The front end of a hot-gas trough has to be closed, gas-tight, and has to carry the front edge of the lid. The trough is 1 mm stainless sheet, 366 mm wide and 30 high inside, with 1 mm inside bend radii. Measured from the trough's front edge, insulating board lies from 2 to 39 mm, its top 1 below the trough's rim, and the 300 °C chamber begins behind it. The lid presses on a gasket and is held from above by four 2.9 mm tapping screws, 25 behind the front edge, at 20 and 130 either side of the middle. The operator's hands come close to this end. Make 120 a year.

It must weld to 1 mm stainless and grow with it, so it is the same 304 sheet, 1 mm thick, laser cut, bent once, welded in all round and passivated.

The wall fills the trough's opening, 366 x 30. Its two lower corners are rounded to 1 mm to sit in the trough's bends; square corners would stand off and leave gaps for the weld to bridge.

The top is turned back as a lip 30 deep. That gives the gasket a broad seat, stiffens the long edge, and leaves 3.9 mm of metal behind the screws' 2.2 holes, whose centres are 25 from the front. The lip ends 9 mm short of the hot chamber, so it lies wholly over insulation and leads little heat to the front face. Four 2.2 holes let the tapping screws cut their own thread.

The part in build123d (millimetres):

```python
"""Plenum front. The finished part's origin is midway across, 15 behind the trough's front edge and level with the wall's lower edge; y runs to the back, z up."""

from collections import namedtuple
from build123d import *

UP = (0, 0, 1)


class Room(namedtuple("Room", "x y z")):
    """What a piece takes up in the machine, from and to on each axis. The piece's origin is the middle of its underside."""

    @property
    def origin(self):
        return (mid(self.x), mid(self.y), self.z[0])

    @property
    def place(self):
        return Pos(self.origin)


def mid(span):
    return (span[0] + span[1]) / 2


def size(span):
    return span[1] - span[0]


def around(middle, width):
    return (middle - width / 2, middle + width / 2)


def seat(point, way, along=None):
    return Plane(point, x_dir=along, z_dir=way).location


def facing(way, points):
    return [seat(p, way) for p in points]


def grid(xs, ys, zs):
    return [(x, y, z) for x in xs for y in ys for z in zs]


TABLE_X = -47
PLENUM = Room(around(TABLE_X, 368), (-420, 130), (845, 876))
PLENUM_T, PLENUM_LIPS, GASKET_T = 1, (30, 12), 1
PLENUM_FRONT = Room(around(TABLE_X, size(PLENUM.x) - 2 * PLENUM_T), (PLENUM.y[0], PLENUM.y[0] + PLENUM_LIPS[0]), (PLENUM.z[0] + PLENUM_T, PLENUM.z[1]))
PLENUM_BACK = PLENUM_FRONT._replace(y=(PLENUM.y[1] - PLENUM_T, PLENUM.y[1] + PLENUM_LIPS[1]))
GASKET = Room(PLENUM_FRONT.x, (PLENUM.y[0], PLENUM_BACK.y[1]), (PLENUM.z[1], PLENUM.z[1] + GASKET_T))
PLENUM_TOP = Room((PLENUM.x[0] - PLENUM_T, PLENUM.x[1] + PLENUM_T), GASKET.y, (PLENUM.z[1] - 15, GASKET.z[1] + PLENUM_T))
PLENUM_END_SCREWS = facing(UP, grid([TABLE_X + x for x in (-130, -20, 20, 130)], (PLENUM_FRONT.y[1] - 5, PLENUM_BACK.y[1] - 5), PLENUM_TOP.z[1:]))
ADD, CUT = Mode.ADD, Mode.SUBTRACT


def about(room):
    """Inside this, sizes are measured in the machine and the piece's origin is that of its room."""
    return Locations(-Vector(room.origin))


def prism(axis, corners, span, mode=ADD):
    """Sketches corners (u, v) or (u, v, radius) across the axis, u and v in the order x, y, z, and extrudes them over span."""
    plane = {"X": Plane.YZ.offset(span[0]), "Y": Plane.XZ.offset(-span[1]), "Z": Plane.XY.offset(span[0])}[axis]
    with BuildSketch(mode=Mode.PRIVATE) as sketch:
        Polygon(*[c[:2] for c in corners], align=None)
        for radius in sorted({c[2] for c in corners if len(c) > 2 and c[2]}):
            spots = [Vector(*c[:2]) for c in corners if len(c) > 2 and c[2] == radius]
            fillet([v for v in sketch.vertices() if any((Vector(v) - p).length < 1e-4 for p in spots)], radius)
    add(Solid.extrude(plane * sketch.face(), plane.z_dir * size(span)), mode=mode)


def folded(axis, path, thickness, span, radius=None):
    """Sheet whose one face follows path; the metal lies to the left of it. Each corner is a bend."""
    inner = radius or thickness
    ways = [(Vector(*b) - Vector(*a)).normalized() for a, b in zip(path, path[1:])]
    face, other = [], []
    for point, before, after in zip(path, ways[:1] + ways, ways + ways[-1:]):
        turn = before.cross(after).Z
        shift = Vector(-before.Y - after.Y, before.X + after.X) * (thickness / (1 + before.dot(after)))
        radii = (0, 0) if abs(turn) < 1e-9 else (inner + thickness, inner) if turn > 0 else (inner, inner + thickness)
        face.append((*point, radii[0]))
        other.append((point[0] + shift.X, point[1] + shift.Y, radii[1]))
    prism(axis, face + other[::-1], span)


def revolved(profile):
    """A solid of revolution about z from corners (diameter, z)."""
    return Solid.revolve(Face(Wire.make_polygon([(d / 2, 0, z) for d, z in profile])), 360, Axis.Z)


def turned(profile, seats=None, mode=ADD):
    shape = revolved(profile)
    add([shape.moved(s) for s in seats or [Pos()]], mode=mode)


def rod(d, span, seats=None, mode=ADD, edge=0):
    side = [(d - 2 * edge, span[0]), (d, span[0] + edge), (d, span[1] - edge), (d - 2 * edge, span[1])] if edge else [(d, span[0]), (d, span[1])]
    turned([(0, span[0]), *side, (0, span[1])], seats, mode)


def holes(d, depth, seats):
    rod(d, (-depth, 0), seats, CUT)


def plenum_end(room):
    """An end wall that is welded into the trough all round; its lip carries the gasket and the lid."""
    (x0, x1), (y0, y1), (z0, z1) = room
    folded("X", [(y1, z1), (y0, z1), (y0, z0 + 2 * PLENUM_T)], PLENUM_T, room.x)
    prism("Y", [(x0, z0, PLENUM_T), (x1, z0, PLENUM_T), (x1, mid(room.z)), (x0, mid(room.z))], (y0, y0 + PLENUM_T))
    holes(2.2, 4, PLENUM_END_SCREWS)


with BuildPart() as wall, about(PLENUM_FRONT):
    plenum_end(PLENUM_FRONT)

result = wall.part
```
